Two bevel pinions in a robot's wrist each sit in a steel cartridge, and the depth of each cartridge sets the tooth mesh. I need the spacer that goes under the cartridge's flange, nominally 1 mm thick and selected at assembly.

Measured from the cartridge axis, the flange is Ø68 and the body below it Ø50. Six M4 screws pass through at 0°, 60° and so on, on a 60 mm circle. Two M4 jacking screws sit on the same circle at 30° and 210°. They lift the cartridge out for service by pushing against whatever lies below the flange, and there the housing is soft cast aluminium.

The spacer stays clamped in gear oil and must not settle, or the mesh drifts. 3,000 a year.

Thickness is the function here, so I start from hardened spring-steel strip, which comes flat and to gauge, and cut it by laser. Tumbling takes off the burr that would otherwise hold the flange up. Other thicknesses use the same outline.

The ring is Ø68, as wide as the flange, so the clamping force spreads over the whole seat. The bore is 50.5 mm and slips over the Ø50 body with 0.25 mm all round. Six 4.5 mm holes take the M4 screws; 2.5 mm of steel remains inside them and 1.75 mm outside.

There are deliberately no holes at 30° and 210°. The jacking screws push on the hard ring, which spreads their force and keeps their tips from digging into the aluminium seat.

The model, in OpenSCAD:

```openscad
// Cartridge shim.

$fn = 96;

CLEAR = 4.5;  // clearance hole for M4
SHIM = 1;  // as drawn; each is picked at assembly to set a preload or a mesh
CARTRIDGE_D = 50;
CARTRIDGE_FLANGE = 68;
CARTRIDGE_CIRCLE = 60;
CARTRIDGE_SCREWS = 6;
eps = 0.01;

module circle_of(count, d) {
    for (k = [0 : count - 1])
        rotate(360 * k / count)
            translate([d / 2, 0])
                children();
}

linear_extrude(SHIM)
    difference() {
        circle(d = CARTRIDGE_FLANGE);
        circle_of(CARTRIDGE_SCREWS, CARTRIDGE_CIRCLE)
            circle(d = CLEAR);
        circle(d = CARTRIDGE_D + 0.5);
    }
```
